The end plates of a robot track must come off, so that guide blocks can be run off their rails for service. Each plate lies flat on the ends of two square tubes, and the tubes need something for it to be fixed to. That is this part: four per track, 800 a year.

The tube is mild steel with an 88 mm square mouth, inside corners of 4 mm radius and 6 mm walls. The end plate is 20 mm thick. For each tube it has two 13.5 mm holes, 28 mm above and below the tube's centre. Between them, on the centre itself, is a 20 mm vent hole, which must open into the tube.

When the carriage runs into its buffers, the plate is levered outward. It pulls with about 31 kN at the upper hole and 9 kN at the lower one. Nothing may stand out past the end of the tube.

A block of S235 welded into the mouth gives the screws a thread and suits the tube's own steel. It is laser-cut 87.6 mm square, 0.4 mm under the mouth, with 4 mm corners to match, and rests on the tube's floor while it is welded.

The outer edge has a 5 mm bevel all round. The weld fills it and is dressed flush, so the end plate still lies flat. Its area is about 350 × 5 = 1,750 mm², and 40 kN make 23 MPa on average. The upper screw pulls harder, though: (31 − 9) kN × 28 mm = 616 N m, on a section modulus of 4/3 × 87.6² × 5 = 51,000 mm³, add 12 MPa along the top edge. The 35 MPa there are shear along the tube's wall, still far below the 235 / √3 = 136 MPa at which the steel yields in shear.

At 20 mm thick, the plug gives each M12 thread well over one diameter of length, enough for 31 kN. Both threads go right through. A 20 mm hole in the middle meets the one in the end plate and vents the tube.

CAD program (FreeCAD, mm):

```python
"""Beam plug. Its bevel takes the weld, which is dressed flush. The origin is the tube's centre at its end; y points up, and z out of the tube."""

import FreeCAD as App
import Part
from FreeCAD import Vector

BEAM = 100
BEAM_WALL = 6
BEAM_R = 10
END_VENT = 20
BEAM_PLUG, BEAM_PLUG_T, BEAM_PLUG_BEVEL, END_BOLTS = BEAM - 2 * BEAM_WALL - 0.4, 20, 5, [(0, -28), (0, 28)]  # the end plates are screwed to plugs in the beams, so that the guide blocks can be run off their rails
BEAM_PLUG_V = (BEAM_PLUG - BEAM) / 2 + BEAM_WALL  # a plug lies on the tube's floor while it is welded
END_TAPS = [Part.makeCylinder(12 / 2, BEAM_PLUG_T, Vector(u, v, -BEAM_PLUG_T)) for u, v in END_BOLTS]

block = Part.makeBox(BEAM_PLUG, BEAM_PLUG, BEAM_PLUG_T, Vector(-BEAM_PLUG / 2, BEAM_PLUG_V - BEAM_PLUG / 2, -BEAM_PLUG_T))

top_edges = [e for e in block.Edges if e.CenterOfMass.z > -0.01]
bevelled = block.makeChamfer(BEAM_PLUG_BEVEL, top_edges)

upright_edges = [e for e in block.Edges if abs(e.CenterOfMass.z + BEAM_PLUG_T / 2) < 0.01]
rounded = block.makeFillet(BEAM_R - BEAM_WALL, upright_edges)

plug = bevelled.common(rounded)
vent = Part.makeCylinder(END_VENT / 2, BEAM_PLUG_T, Vector(0, 0, -BEAM_PLUG_T))
plug = plug.cut([vent] + END_TAPS)

result = plug.removeSplitter()
Part.show(result)
```
